- Carries the outer ear that supports a lift cylinder's top pin, out from the side of a crane boom.
- Datum: the pin's axis where it leaves the boom's side plate; x along the boom, y outward, z up.
- The side plate's face is at y = 0.
- The ear is a 12 mm plate with its inner face at y = 74. Its top edge is at z = 60 and spans x = -38 to 38.
- A 10 mm upright gusset stands at x = 0 on top of this part, against the side plate.
- Between plate and ear the cylinder's eye, 28 mm in radius, turns about the pin.
- Load: up to 16 kN on the ear at the pin, some 90% of it along the boom.
- Outdoors, for years of lifting cycles; 300 a year.

Most of the force runs along the boom, so the shelf must be long in that direction, but the twist from the low pin makes its thickness count as much. I use 20 mm S355 plate, laser-cut to a plain rectangle of 72 x 74 mm and welded along its two 72 mm edges.

The 74 mm fills the gap from side plate to ear. The 72 mm runs along the boom and stays 2 mm inside the ear's top edge at each end, which leaves a ledge for the weld. Bending in its own plane is 14.4 kN x 80 mm over 20 x 72² / 6, or 67 MPa.

Its top is level with the ear's, at z = 60, so its underside is at 40 and the cylinder's eye clears it by 12 mm. The gusset takes the upward part of the load. The pin lies 50 mm below the plate's middle and so also twists it, with 14.4 kN x 50 mm or 720 Nm, and the gusset adds little against twist. Over 0.275 x 72 x 20² that is 91 MPa of shear, where S355 of this thickness yields at some 199 MPa. The twist sets the thickness: a 12 mm plate would see 14.4 kN x 54 mm over 0.3 x 72 x 12², or 250 MPa, and yield at some 205 MPa. The 20 mm shelf still needs a proof load.

The part in OpenSCAD (millimetres):

```openscad
// Head shelf, drawn down from the middle of its top face, which lies at x = 0, y = 37, z = 60 from the brief's datum.

$fn = 96;

PLATE = 10;
SHELF_T = 20;  // the low pin's twist would make 12 yield
BOOM_TUBE = 150;
BOOM_Y = BOOM_TUBE / 2;
SIDE_Y = BOOM_Y + PLATE;
HEAD_EAR_Y = 159;

translate([-36, (SIDE_Y - HEAD_EAR_Y) / 2, -SHELF_T])
    cube([72, HEAD_EAR_Y - SIDE_Y, SHELF_T]);
```
